Please design the frame that carries the cloth in front of a 10 inch speaker. Measure from the middle of the cabinet's front opening, 381 wide and 318 high. The speaker's rim is 260 mm across and its screw heads stand 6 mm off the baffle. The cone's edge stands 7 mm off and needs 5 mm more to move. Four fastener pads, 20 mm square, hold the frame 4 mm off the baffle at ±150 across and ±120 up. The cloth is 0.5 mm thick, wraps round all edges and reaches 18 mm in on the back, where 6 mm staples hold it. A 1.5 mm leather tab passes under the lower edge. A badge has two 3 mm pins, reaching 7.5 mm into the frame, at 111 right, 105 down and 145 right, 93 down. We make 3,000 a year.

The cloth must clear the moving cone by standing at least 12 mm off the baffle. The pads give 4, so 9 mm plywood puts it at 13. That thickness also hides the 7.5 mm badge pins and the 6 mm staples.

Outside, the frame is 379 by 314. With cloth on every edge that becomes 380 by 315, which leaves 0.5 mm at each side and 1.5 mm above and below, just what the tab needs.

The round opening is 270 mm, 5 mm clear of the speaker's rim all round, so rim and screw heads can stand inside it. This leaves 22 mm of wood at the narrowest places, top and bottom, enough for the 18 mm of stapled cloth. The corners stay solid and carry the pads and the badge.

The two pin holes are 3 mm and go right through, so the router cuts everything from one side. Corners are rounded to 2 mm for the cloth, and black paint keeps the wood from showing through it.

CAD program (FreeCAD, mm):

```python
"""Grille frame."""

import FreeCAD as App
import Part
from FreeCAD import Vector

GRILLE_W = 379
GRILLE_H = 314
FRAME_T = 9
FRAME_HOLE = 270
BADGE_AT = (123, -93)
BADGE_PINS = [(-12, -12), (22, 0)]
BADGE_PIN_D = 3

frame = Part.makeBox(GRILLE_W, GRILLE_H, FRAME_T, Vector(-GRILLE_W / 2, -GRILLE_H / 2, 0))
upright_edges = [e for e in frame.Edges if abs(e.tangentAt(e.FirstParameter).z) > 0.99]
frame = frame.makeFillet(2, upright_edges)

holes = [Part.makeCylinder(FRAME_HOLE / 2, FRAME_T + 2, Vector(0, 0, -1))]
for x, y in BADGE_PINS:
    holes.append(
        Part.makeCylinder(BADGE_PIN_D / 2, FRAME_T + 2, Vector(BADGE_AT[0] + x, BADGE_AT[1] + y, -1))
    )

result = frame.cut(holes)
Part.show(result)
```
